This cover closes the underside of a small outdoor servo against dust and splashes; 10,000 are needed a year. Measured from the seam plane and the case's centre, the case above it is 24.8 x 48.2 mm outside, with an opening of 21.2 x 44.6 mm whose corners are cut off by 5.8 mm. A 1 mm rubber cord seals the seam. Pan-head 2 mm screws, with heads 3.8 x 1.66 mm, come from below at (±10, ±21.7) and (±8.5, -0.8); the middle two enter bosses that end 0.8 mm above the seam, inside the seal. A circuit board must be pressed upward through a foam pad, 8 x 4 x 2 mm, centred at y = 13.3 with its free face 2.5 mm above the seam. At the +y end a cable grommet with flanges 8.2 mm wide stands on the seam. A motor 17 mm across, centred at y = -13.15, ends 1 mm above the seam, and its brush cap, 15.4 mm across, reaches 1 mm below the seam; the cover may reach 4 mm.

The cover has to locate, seal and press on the board, so I mould it in one piece from PA6-GF30, with everything drawing straight up or down. A lip 0.8 mm high enters the case's opening with 0.05 mm of play, and is broken for the grommet. Outside the lip runs a groove 1.35 mm wide and 0.74 mm deep, which squeezes the cord by 0.26 mm.

The cover is 3.2 mm deep with a 1.3 mm floor. The screw seats lie 1.7 mm up from the bottom, so the 1.66 mm heads don't stand out. A notch of 2.5 mm radius round a corner screw reaches x = 12.5, past the edge at 12.4, so I leave these notches open to the outside, and the middle two as well. The middle screws enter inside the seal, so each needs a ring under its head; all six seats have the same 0.4 mm recess for one.

Two ribs, 5 mm high, press the foam pad in by 0.6 mm.

The part in build123d (millimetres):

```python
"""Bottom cover. Its underside lies at z = 0, and the seam plane at z = 3.2."""

import math
from functools import cache
from typing import NamedTuple
from build123d import *

case_length = 48.6
case_width = 25.2
corner_r = 1.7
lower_seam, upper_seam = 3.2, 22.5
draft = 0.6
corner_cut = 7.0  # the room's corners are cut off to pass inside the screws
lower_inset = 2.0  # of the room at the lower seam
lip_play = 0.05
floor_t, lip_t, lip_h = 1.3, 0.9, 0.8
screw_seat_z, notch_r, bottom_r = 1.7, 2.5, 1.3
corner_screw_pitch = (20.0, 43.4)
side_screw_pitch, side_screw_y = 17.0, -0.8
tapping_d = 2.0
tapping_clear = 2.2


class Gland(NamedTuple):
    cord: float
    width: float
    depth: float


seam_gland, screw_gland = Gland(1.0, 1.35, 0.74), Gland(0.5, 0.62, 0.4)
board_z = 7.7
foam_size = (8.0, 4.0)
foam_y = 13.3
foam_t = 2.0
foam_squeeze = 0.6
grommet_flange = (8.2, 4.3)
BASE = (Align.CENTER, Align.CENTER, Align.MIN)
lean = math.tan(math.radians(draft))
bottom_inset = (upper_seam - lower_seam) * lean
corner_screws = [(sx * corner_screw_pitch[0] / 2, sy * corner_screw_pitch[1] / 2) for sy in (-1, 1) for sx in (-1, 1)]
side_screws = [(sx * side_screw_pitch / 2, side_screw_y) for sx in (-1, 1)]


def level(z, y=0.0):
    return Plane(origin=(0, y, z))


def case_outline(z, inset=0.0):
    with BuildSketch(level(z)) as outline:
        RectangleRounded(case_width - 2 * inset, case_length - 2 * inset, corner_r - inset)
    return outline.sketch


def room_outline(z, inset):
    """The line that lips, seals and inner walls follow, inset from the outside of the case."""
    with BuildSketch(level(z)) as outline:
        Rectangle(case_width - 2 * inset, case_length - 2 * inset)
        chamfer(outline.vertices(), corner_cut - inset * (2 - math.sqrt(2)))
        fillet(outline.vertices(), 3.5 - inset)
    return outline.sketch


def band(z, inset, width):
    with BuildSketch(level(z)) as strip:
        add(room_outline(0, inset - width))
        add(room_outline(0, inset), mode=Mode.SUBTRACT)
    return strip.sketch


@cache
def make_bottom_cover():
    lip_inset, lip_top = lower_inset + lip_play, lower_seam + lip_h
    with BuildPart() as cover:
        extrude(case_outline(lower_seam, bottom_inset), -lower_seam, taper=1)
        fillet(cover.faces().sort_by(Axis.Z)[0].edges(), bottom_r)

        # Lip, seal groove and hollow; the lip is broken for the grommet
        extrude(room_outline(lower_seam, lip_inset), lip_h, taper=3)
        extrude(band(lower_seam, lip_inset, seam_gland.width), -seam_gland.depth, mode=Mode.SUBTRACT)
        with BuildSketch(level(lip_top)):
            add(room_outline(0, lip_inset + lip_t))
            for x, y in side_screws:
                with Locations((x + math.copysign(2, x), y)):
                    SlotCenterToCenter(4, 2 * notch_r + 1.6, mode=Mode.SUBTRACT)
        extrude(amount=floor_t - lip_top, mode=Mode.SUBTRACT)
        fillet(cover.faces().filter_by(Plane.XY).sort_by(Axis.Z)[1].edges(), 0.5)
        with Locations((0, case_length / 2 - lip_inset, lower_seam)):
            Box(grommet_flange[0] + 0.4, 4 * lip_t, lip_h, align=BASE, mode=Mode.SUBTRACT)

        # Two ribs that press the foam pad against the board
        with BuildSketch(level(floor_t, foam_y)):
            with GridLocations(0, foam_size[1] - 1.6, 1, 2):
                SlotOverall(foam_size[0] - 1, 1.0)
        extrude(amount=board_z - foam_t + foam_squeeze - floor_t, taper=draft)

        # Notches for the screw heads, open to the outside
        with BuildSketch():
            for x, y in corner_screws:
                with Locations((x + math.copysign(notch_r, x), y + math.copysign(notch_r, y))):
                    RectangleRounded(4 * notch_r, 4 * notch_r, notch_r)
            for x, y in side_screws:
                with Locations((x + math.copysign(2, x), y)):
                    SlotCenterToCenter(4, 2 * notch_r - 0.4)
        extrude(amount=screw_seat_z, mode=Mode.SUBTRACT)

        # Screw holes, each with a recess for its ring
        with Locations([(x, y, screw_seat_z) for x, y in corner_screws + side_screws]):
            Cylinder(tapping_clear / 2, lip_top - screw_seat_z, align=BASE, mode=Mode.SUBTRACT)
            Cylinder(tapping_d / 2 + screw_gland.width, screw_gland.depth, align=BASE, mode=Mode.SUBTRACT)
    return cover.part


result = make_bottom_cover()
```
